- Middle member of a two-stage planetary gearbox, module 0.5, in a walking toy: it carries the first stage's planets and drives the second stage.
- Datum: the plane on which its three planets run; the motor is on the + side.
- Planets: acetal, 22 teeth, 2.8 mm wide, 2.6 mm bores, 7.5 mm from the axis.
- The motor's 2 mm shaft passes through the middle. Its pinion ends at +0.1 mm, with a gate mark up to 0.5 mm high.
- Second-stage planets, also at 7.5 mm, lie from -4.6 to -1.8 mm. They have such marks, 1.9 mm from their own axes, on the face toward this part. They need an 8-tooth sun.
- The ring gear's tips are at radius 12.5 mm.
- Torque 9 Nmm, about 1,250 rpm, greased.
- 50,000 a year.

Plate, planet pins and sun gear are one moulding, so there is no joint to slip. The material is PA6, which runs well against acetal planets.

The plate is 22 mm across, clear of the ring's tips, and 1.5 mm thick in a 1.8 mm space. Three 2.4 mm pins, 2.8 mm long, leave 0.2 mm of play in the planets' bores. Each carries only 9 / (3 x 7.5) = 0.4 N.

The sun's 8 teeth reach down to -4.4 mm, across the second-stage planets. A 2.2 mm bore lets the motor's shaft centre the part. It leaves about 0.5 mm of wall under the tooth roots, where 9 Nmm causes under 2 MPa of shear.

The gate marks would rub, so the planet side has a recess 4.4 mm across under the motor pinion. The other face has a ring groove 5.2 mm wide. Both are 0.5 mm deep, and the planets bear on the lands beside the groove.

CAD program (FreeCAD, mm):

```python
"""Sun carrier."""

from math import acos, cos, degrees, pi, radians, sin, tan

import FreeCAD as App
import Part
from FreeCAD import Vector

DRAFT = 0.6
SLOPE = tan(radians(DRAFT))
GATE_SUNK = 0.5  # room for a gate's vestige where another piece runs past it
FINE = 0.5  # gearboxes: module
SUN = 8
PLANET = 22
SUN_SHIFT = 0.5
ORBIT = FINE * (SUN + PLANET) / 2
MOTOR_SHAFT = 2
PLANET_WIDE = 2.8
CARRIER = 1.5
PLANET_PIN = 2.4
CARRIER_WIDE = 22
GATE_TRACK = 5.2
CARRIER_RECESS = 4.4
STAGE = PLANET_WIDE + CARRIER + 0.3


def polar(radius, angle):
    return radius * cos(radians(angle)), radius * sin(radians(angle))


def post(across, start, end):
    """A round boss or core pin that narrows by its draft from start to end."""
    height = abs(end - start)
    return Part.makeCone(
        across / 2, across / 2 - height * SLOPE, height, Vector(0, 0, start), Vector(0, 0, end - start)
    )


def flank(teeth, module, shift=0.0, thinner=0.1):
    """(radius, half the tooth's angle) at root, start of the involute, its middle and tip; 20 degrees."""
    pressure, pitch = radians(20), module * teeth / 2
    base = pitch * cos(pressure)
    root = pitch - (1.25 - shift) * module
    tip = pitch + min(1 + shift, 1.2) * module
    start = max(base, root + 0.1 * module)

    def roll(r):
        angle = acos(min(base / r, 1))
        return tan(angle) - angle

    def half(r):
        return degrees((pi / 2 + 2 * shift * tan(pressure) - thinner) / teeth + roll(pitch) - roll(r))

    return [(root, half(start) + degrees(0.1 * (start - root) / root))] + [(r, half(r)) for r in (start, (start + tip) / 2, tip)]


def toothed(teeth, side, z):
    """A wheel's face at that z, outlined from one flank; a tooth lies on +X."""
    edges = []
    for k in range(teeth):
        up, down = (
            [Vector(*polar(r, 360 * k / teeth + way * half), z) for r, half in side] for way in (-1, 1)
        )
        root, half = side[0]
        following = Vector(*polar(root, 360 * (k + 1) / teeth - half), z)
        edges += [
            Part.LineSegment(up[0], up[1]).toShape(),
            Part.Arc(up[1], up[2], up[3]).toShape(),
            Part.LineSegment(up[3], down[3]).toShape(),
            Part.Arc(down[3], down[2], down[1]).toShape(),
            Part.LineSegment(down[1], down[0]).toShape(),
            Part.LineSegment(down[0], following).toShape(),
        ]
    return Part.Face(Part.Wire(edges))


def fine_wheel(teeth, shift, start, end):
    return toothed(teeth, flank(teeth, FINE, shift), start).extrude(Vector(0, 0, end - start))


def carrier_plate():
    """Three planet pins stand on z = 0."""
    pins = [
        Part.makeCylinder(PLANET_PIN / 2, PLANET_WIDE, Vector(*polar(ORBIT, 120 * k), 0)) for k in range(3)
    ]
    return post(CARRIER_WIDE, 0, -CARRIER).multiFuse(pins)


def gate_track(face, way):
    """A ring groove from a face at that z, in which the planets' gates run; their rims bear on the lands beside it."""
    inner, outer = ORBIT - GATE_TRACK / 2, ORBIT + GATE_TRACK / 2
    base, axis = Vector(0, 0, face), Vector(0, 0, way)
    return Part.makeCone(outer, outer - 0.1, GATE_SUNK, base, axis).cut(
        Part.makeCone(inner, inner + 0.1, GATE_SUNK, base, axis)
    )


result = (
    carrier_plate()
    .fuse(fine_wheel(SUN, SUN_SHIFT, 0.2 - STAGE, -CARRIER))
    .cut(Part.makeCylinder(MOTOR_SHAFT / 2 + 0.1, STAGE, Vector(0, 0, -STAGE)))  # the motor's shaft centres it
    .cut(post(CARRIER_RECESS, 0, -GATE_SUNK))  # clears the gate on the pinion's end
    .cut(gate_track(-CARRIER, 1))
    .removeSplitter()
)
Part.show(result)
```
